At the back of our stepper motor a cap has to hold the rear bearing, cover the winding ends and anchor the screws that clamp the motor together. Datum: the stator's rear face, z = 0, seen from behind with the leads at +y.

The stator is 56.4 square with hollowed corners and a 35 mm bore; the rotor inside has 0.07 radial gap. The bearing is 22 across and lies from z = 1 to 8, carrying 42 N. Behind it a wave washer, 21.7 across, works at 0.65 height.

Four M3 screws arrive at (25.2, −15.8) and its quarter-turn repeats, reach z = 5.8 and pull 1.3 kN each. The winding's guard wall is an octagon 51.3 across flats, 7.4 high; pins inside it reach 8.2, and the cord that laces the leads to two of them reaches 8.6. A rubber grommet slides in from the stator's side, its neck 9.6 wide and 7.6 long, gripping a wall of about 2.

Stay within z = 14. Build rate 100,000 a year, dusty air, 100 °C.

I cast this in A380 and machine only what must be true. One chucking turns the rim, a 34.98 mm spigot that enters the stator by 1.2 mm, and the 22.01 mm bearing seat, so the bearing stays central to the bore. The seat's floor lies at 8.65 mm, which gives the washer its 0.65 mm behind the bearing.

The room for the windings is 8.7 mm deep. That clears the pins by 0.5 mm and the lacing by only 0.1 mm, where soft cord may touch, and leaves a 1.8 mm back in a cap 10.5 mm long.

The back is closed, because the shaft ends at z = 8 and needs no way through. An 11.4 mm hole like the front cap's would let dust straight onto the bearing. A 16 mm recess, turned right across the seat's floor, clears the shaft's end by 0.95 mm and leaves the back 1.55 mm thick there.

The screws thread straight into the casting, which saves nuts. Their 5.8 mm of engagement is nearly two diameters: 1.3 kN over about half of π × 3 × 5.8 mm² is some 50 MPa of shear. The wall beside the threads is only about 1.3 mm.

The lead notch is open at the rim, so it needs no slide in the die and the grommet simply slips in. Its sides taper by 3°.

The part in FreeCAD (millimetres):

```python
"""Rear cap."""

import math

import FreeCAD as App
import Part
from FreeCAD import Vector

FRAME = 56.4
FRONT_L, STACK_L, REAR_L = 10, 32, 10.5
LOBE_W, LOBE_R, HOLLOW_R = 38, 2, 4.5  # the corners are hollowed for the mounting bolts
BORE = 35
SCREW_X, SCREW_Y = 25.2, 15.8
SCREW_D = 3
DRAFT, CORE_DRAFT, CAST_R = 1, 3, 0.8
STOCK, EDGE = 0.4, 0.3  # left on the castings for turning; chamfer of turned edges
REAR_ROOM = 8.7
ROOM_AF, ROOM_DIAGONAL_AF = 52.8, 52.4
SPIGOT_D, SPIGOT_H = BORE - 0.02, 1.2  # g7 in the stator's bore
RECESS_D, RECESS = 16, 0.3  # keeps the hub clear of the inner ring and of the pole teeth
HUB_CORES, HUB_CORE_W, HUB_CORE_ARC, HUB_CORE_DEPTH = 6, 3, 38, 8
BEARING_D = 22
BEARING_W = 7
SEAT_D = BEARING_D + 0.01
WAVE_FITTED = 0.65
SHOE_BACK, YOKE_IN = 19.3, 25  # from the axis to the two ends of a pole's neck
COIL_R = (YOKE_IN + SHOE_BACK) / 2
NOTCH_W = 9.6
NOTCH_L = 7.6
STACK_END = FRONT_L + STACK_L
REAR_BEARING_AT = STACK_END + 1
SHAFT_END = REAR_BEARING_AT + BEARING_W
REAR_SEAT_DEPTH = SHAFT_END + WAVE_FITTED - STACK_END


def screw_places(hand=1):
    """The pinwheel of tie screws, seen from the front (1) or from behind (-1)."""
    x, y = SCREW_X, hand * SCREW_Y
    return [(x, y), (-y, x), (-x, -y), (y, -x)]


def four_times(corners):
    """These corners (x, y, radius), repeated at every quarter turn."""
    result = []
    for _ in range(4):
        result += corners
        corners = [(-y, x, r) for x, y, r in corners]
    return result


def rounded(corners, z):
    """A closed wire at height z with these rounded corners (x, y, radius)."""
    points = [Vector(x, y, z) for x, y, r in corners]
    arcs = []
    for i, (x, y, r) in enumerate(corners):
        p = points[i]
        a = (points[i - 1] - p).normalize()
        b = (points[(i + 1) % len(points)] - p).normalize()
        half = a.getAngle(b) / 2
        reach = r / math.tan(half)
        middle = p + (a + b).normalize() * (r / math.sin(half) - r)
        arcs.append((p + a * reach, middle, p + b * reach))
    edges = []
    for i, (start, middle, end) in enumerate(arcs):
        edges.append(Part.Arc(start, middle, end).toShape())
        edges.append(Part.LineSegment(end, arcs[(i + 1) % len(arcs)][0]).toShape())
    return Part.Wire(edges)


def outline(z, inset):
    """The section that the stack and both caps share."""
    side, lobe = FRAME / 2 - inset, LOBE_W / 2 - inset
    return rounded(four_times([(side, lobe, LOBE_R - inset),
                               (lobe, lobe, HOLLOW_R + inset),
                               (lobe, side, LOBE_R - inset)]), z)


def room_outline(z, inset):
    side = ROOM_AF / 2 - inset
    end = (ROOM_DIAGONAL_AF / 2 - inset) * math.sqrt(2) - side
    r = 2 * CAST_R - inset
    return rounded(four_times([(side, end, r), (end, side, r)]), z)


def hub_core_outline(z, inset):
    """An arc-shaped slot across the x axis."""
    radius, half_w = (BORE + BEARING_D) / 4, HUB_CORE_W / 2 - inset
    a = math.radians(HUB_CORE_ARC / 2)
    c, s = math.cos(a), math.sin(a)
    outer, inner = radius + half_w, radius - half_w
    tip_x, tip_y = radius * c - half_w * s, radius * s + half_w * c
    return Part.Wire([
        Part.Arc(Vector(outer * c, -outer * s, z), Vector(outer, 0, z), Vector(outer * c, outer * s, z)).toShape(),
        Part.Arc(Vector(outer * c, outer * s, z), Vector(tip_x, tip_y, z), Vector(inner * c, inner * s, z)).toShape(),
        Part.Arc(Vector(inner * c, inner * s, z), Vector(inner, 0, z), Vector(inner * c, -inner * s, z)).toShape(),
        Part.Arc(Vector(inner * c, -inner * s, z), Vector(tip_x, -tip_y, z),
                 Vector(outer * c, -outer * s, z)).toShape(),
    ])


def notch_outline(z, inset):
    half, y = NOTCH_W / 2 - inset, FRAME / 2
    return Part.makePolygon([Vector(-half, y - half, z), Vector(half, y - half, z), Vector(half, y + half, z),
                             Vector(-half, y + half, z), Vector(-half, y - half, z)])


def drafted(section, z0, z1, angle):
    """A prism that has this section at z0 and narrows toward z1."""
    inset = (z1 - z0) * math.tan(math.radians(angle))
    return Part.makeLoft([section(z0, 0), section(z1, inset)], True, True)


def drafted_round(radius, z0, z1, angle):
    """A round that has this radius at z0 and narrows toward z1; a negative angle widens it."""
    inset = (z1 - z0) * math.tan(math.radians(angle))
    return Part.makeCone(radius, radius - inset, z1 - z0, Vector(0, 0, z0))


def edges_at(shape, z):
    return [e for e in shape.Edges if abs(e.CenterOfMass.z - z) < 0.01]


def cap_room(depth):
    """The octagonal room for the coil ends, round a cap's hub."""
    room = drafted(room_outline, -STOCK, depth, CORE_DRAFT).cut(cap_hub(depth))
    return room.makeFillet(CAST_R, edges_at(room, depth))


def cap_hub(depth):
    return drafted_round(BORE / 2 + STOCK, -SPIGOT_H - STOCK, depth, -CORE_DRAFT)


def hub_cores(seat_depth):
    """What is cored out of a hub: bearing seat and the pockets that keep its walls even."""
    hub_end = -SPIGOT_H - STOCK
    seat_end = seat_depth - STOCK
    seat = drafted_round(BEARING_D / 2 - EDGE, hub_end, seat_end, 2 * DRAFT)
    seat = seat.makeFillet(CAST_R, edges_at(seat, seat_end))

    pocket_end = hub_end + HUB_CORE_DEPTH
    pocket = drafted(hub_core_outline, hub_end, pocket_end, CORE_DRAFT)
    pocket = pocket.makeFillet(CAST_R, edges_at(pocket, pocket_end))
    pockets = [pocket.rotated(Vector(0, 0, 0), Vector(0, 0, 1), i * 360 / HUB_CORES) for i in range(HUB_CORES)]
    return seat.multiFuse(pockets)


def lead_notch():
    return drafted(notch_outline, -STOCK, NOTCH_L, CORE_DRAFT)


def rear_casting():
    """z = 0 is the rim on the stack; the back of the motor is up."""
    casting = drafted(outline, -STOCK, REAR_L, DRAFT)
    casting = casting.makeFillet(STOCK, edges_at(casting, REAR_L))
    casting = casting.fuse(cap_hub(REAR_ROOM)).removeSplitter()
    casting = casting.cut(cap_room(REAR_ROOM))
    casting = casting.cut(hub_cores(REAR_SEAT_DEPTH))
    return casting.cut(lead_notch())


def cap_turning(seat_depth):
    """What one chucking takes off a cap: rim, spigot, bearing seat and the recess in its closed floor."""
    spigot, seat, recess = SPIGOT_D / 2, SEAT_D / 2, RECESS_D / 2
    points = [(0, -2 * SPIGOT_H), (FRAME, -2 * SPIGOT_H), (FRAME, 0), (COIL_R, 0), (COIL_R, RECESS),
              (spigot, RECESS), (spigot, -SPIGOT_H + EDGE), (spigot - EDGE, -SPIGOT_H),
              (seat + EDGE, -SPIGOT_H), (seat, -SPIGOT_H + EDGE), (seat, seat_depth), (recess, seat_depth),
              (recess, seat_depth + RECESS), (0, seat_depth + RECESS)]
    profile = Part.makePolygon([Vector(x, 0, z) for x, z in points + points[:1]])
    return Part.Face(profile).revolve(Vector(0, 0, 0), Vector(0, 0, 1), 360)


cap = rear_casting().cut(cap_turning(REAR_SEAT_DEPTH))
for x, y in screw_places(-1):
    cap = cap.cut(Part.makeCylinder(SCREW_D / 2, 2 * REAR_L, Vector(x, y, -REAR_L / 2)))  # tapped M3

result = cap.removeSplitter()
Part.show(result)
```
